This cover closes the rear of a clean-room bench machine. It must come off for service while the machine's head stays on. 50 a year. Millimetres: x from the middle, y rearward, z from the bench.

- Base plate: 269.4 wide, rear edge y 669.5. M4 threads at z 20: sides y 194, 420, 646; rear x 0.
- Front cover: 273 wide, 126 high, ends at y 167. From inside it, tongues reach on to y 183, 0.3 within this cover's deck and sides; the side ones have M4 nuts at y 175, z 39 and 99.
- Two legs, x 26 to 35.5 either side, travel between y 177 and 489 and carry a wide head above z 156.
- A fixed strip, x ±25, fills the deck from y 168 to 549. No gap may admit a 12 mm finger.
- Sensor window, 13.6 x 32.6, at (-70, 390).
- Two angle ribs, a separate part, carry the deck's free edges: 11 deep, x 39 to 54 either side, y 184 to 666.
- Rear fittings: x 55 to 110, z 58 to 97; their bracket has M4 nuts at x 54 and 114, z 105.
- A screwdriver must reach a shaft at x 0, z 82.
- Wiped with isopropanol.

The head overhangs the legs, so the cover cannot lift off. It has to slide on from behind, and its deck opening therefore runs out at the front edge.

It is one blank of 1.52 aluminium, laser cut and bent down at both sides and the back. The two ribs are spot welded under its deck, beside the slots, and then it is powder coated. Fifty a year would not pay for a mould. The back's corners are butted with 0.2 gaps and reliefs, which saves welding and dressing.

The opening is 73 wide. With the 50 strip in it, a slot of 11.5 is left for each leg: 1 clear on either side of the leg, and 0.5 narrower than the finger. The slots end at y 514, 25 behind the legs' travel. From there to y 550.4 the opening narrows to 50.8, just round the strip.

Inside, the sides are 270 apart, 0.3 clear of the base plate on each side for coating and bend scatter. The rear wall has a 64 x 46 window for the fittings and an 8 mm hole for the screwdriver.

CAD program (CadQuery, mm):

```python
"""Rear cover. Origin: the product's. Its opening runs out at the front, so that it slides on past the legs."""

import cadquery as cq

SIDES = (-1, 1)
SHEET, BEND_R, CORNER_GAP = 1.52, 1.6, 0.2
FOLD = BEND_R + SHEET
CLEAR = {3: 3.4, 4: 4.5, 5: 5.5}
WIDTH = 273
REAR = 671
SKIRT = 15
DECK = 126
HALF = WIDTH / 2
INNER = HALF - SHEET
SEAM, SEAM_GAP = 167, 0.4
SKIRT_SCREW_Z = 20
REAR_SKIRT_Y = (194, 420, 646)
SEAM_SCREW_Y, SEAM_SCREW_Z = 175, (39, 99)
STRIP_W, SLOT_W, SLOT_END = 50, 11.5, 514  # the slots keep out a finger of 12, and end 25 behind the legs' travel
STRIP_HALF, SLOT_OUT = STRIP_W / 2, STRIP_W / 2 + SLOT_W
WINDOW_AT, WINDOW = (-70, 390), (14, 33)
OVERTRAVEL = 1
CARRIAGE_L = 130
CARRIAGE_Y = 479
SCREW_Z = 82
BUFFER_H = 5
REAR_POST = CARRIAGE_Y + CARRIAGE_L / 2 + OVERTRAVEL + BUFFER_H
HAND_HOLE = 8
INLET_X = 84
INLET_Z = 76
INLET_WINDOW = (64, 46)
INLET_STAYS = [(INLET_X + s * 30, 105) for s in SIDES]  # x and z of the screws that hold the bracket's top to the rear cover

start, strip, strip_end = SEAM + SEAM_GAP, STRIP_HALF + SEAM_GAP, REAR_POST + SEAM_GAP


def block(width, y, z):
    """A box centred on x; y and z are (from, to)."""
    return cq.Workplane("XY", origin=(0, y[0], z[0])).box(
        width, y[1] - y[0], z[1] - z[0], centered=(True, False, False)
    )


# deck and sides
inside = block(2 * INNER, (start, REAR), (SKIRT, DECK - SHEET)).edges("|Y and >Z").fillet(BEND_R)
cover = block(WIDTH, (start, REAR), (SKIRT, DECK)).edges("|Y and >Z").fillet(FOLD).cut(inside)

# rear wall, folded down from the deck
rear_fold = (
    cq.Workplane("YZ")
    .moveTo(REAR, SKIRT)
    .lineTo(REAR, DECK - FOLD)
    .tangentArcPoint((REAR - FOLD, DECK), relative=False)
    .lineTo(REAR - 2 * FOLD, DECK)
    .lineTo(REAR - 2 * FOLD, DECK - SHEET)
    .lineTo(REAR - FOLD, DECK - SHEET)
    .tangentArcPoint((REAR - SHEET, DECK - FOLD), relative=False)
    .lineTo(REAR - SHEET, SKIRT)
    .close()
    .extrude(HALF - FOLD, both=True)
)
cover = (
    cover.cut(block(WIDTH, (REAR - FOLD, REAR), (DECK - FOLD - CORNER_GAP, DECK)))
    .union(rear_fold)
    .union(block(2 * (INNER - CORNER_GAP), (REAR - SHEET, REAR), (SKIRT, DECK - FOLD - 1)))  # close-butted corners with reliefs, not welded
)

# openings in the deck
deck = cq.Workplane("XY", origin=(0, 0, DECK))
corners = [(SLOT_OUT, SEAM), (SLOT_OUT, SLOT_END), (strip, SLOT_END), (strip, strip_end)]
opening = (
    deck.polyline(corners + [(-x, y) for x, y in corners[::-1]])
    .close()
    .extrude(-SHEET)
    .edges("|Z")
    .filter(lambda e: abs(e.Center().x) < strip + 1)
    .fillet(1)
    .edges("|Z")
    .filter(lambda e: abs(e.Center().x) > SLOT_OUT - 1 and e.Center().y > SLOT_END - 1)
    .fillet(3)
)
window = deck.center(*WINDOW_AT).rect(*WINDOW).extrude(-SHEET).edges("|Z").fillet(1)
cover = cover.cut(opening).cut(window)

# inlet window and holes in the rear wall
rear = cq.Workplane("XZ", origin=(0, REAR, 0))
inlet = rear.center(INLET_X, INLET_Z).rect(*INLET_WINDOW).extrude(SHEET).edges("|Y").fillet(3)
rear_screws = rear.pushPoints([(0, SKIRT_SCREW_Z), *INLET_STAYS]).circle(CLEAR[4] / 2).extrude(SHEET)
hand_hole = rear.center(0, SCREW_Z).circle(HAND_HOLE / 2).extrude(SHEET)
cover = cover.cut(inlet).cut(rear_screws).cut(hand_hole)

# screw holes through both sides
side_screws = (
    cq.Workplane("YZ")
    .pushPoints([(y, SKIRT_SCREW_Z) for y in REAR_SKIRT_Y] + [(SEAM_SCREW_Y, z) for z in SEAM_SCREW_Z])
    .circle(CLEAR[4] / 2)
    .extrude(HALF, both=True)
)
cover = cover.cut(side_screws)

result = cover
```
